- Pivot bearing of one bar of a folding lamp mast on a sludge crawler.
- The bar has two steel plates, 6 mm thick, with outer faces 46 mm apart; the hub is fixed to both. Round the pivot each plate is a disc of 42 mm.
- It turns on a fixed 16 mm stud, between two fixed faces 50 mm apart.
- Two bronze bushes, 16 mm in bore, 22 mm outside and 16 mm long, are pressed in, one from each end.
- Load: 3.2 kN across the stud from the mast's cylinder. It swings by 85°, slowly.
- Wet, gritty, hosed down.
- 120 a year.

Two bushes set far apart keep the bar from rocking, so the hub is one tube that runs through both plates. Each bush then sees 1,600 / (16 x 16) = 6 MPa, which is light for bronze.

At 47 mm it stands 0.5 mm proud of each plate. The hub's end, and not the plate, then meets the fixed face if the bar drifts sideways. In the 50 mm gap that leaves 1.5 mm on each side. The hub is welded to the plates' inner faces only, with 3 mm fillets laid in the 34 mm between them: on an outer face such a fillet would stand 3 mm off the plate, where only 2 mm are free.

The outside is 30 mm and the bore 22, so the wall is 4 mm: thick enough to weld, while 6 mm of plate remain round the hub. Welding draws the bore out of round, so its final ream comes afterwards.

It is faced and drilled from grade 304 bar, with the end edges broken by 0.5 mm to lead the bushes in.

The model, in CadQuery:

```python
"""Mast hub."""

import cadquery as cq

EDGE = 0.5  # broken edges and lead-ins
HUB_D = 30
MAST_HUB = 47
BUSH_D = 22

result = (
    cq.Workplane("XY")
    .circle(HUB_D / 2)
    .circle(BUSH_D / 2)
    .extrude(MAST_HUB)
    .faces("|Z")
    .edges()
    .chamfer(EDGE)
)
```
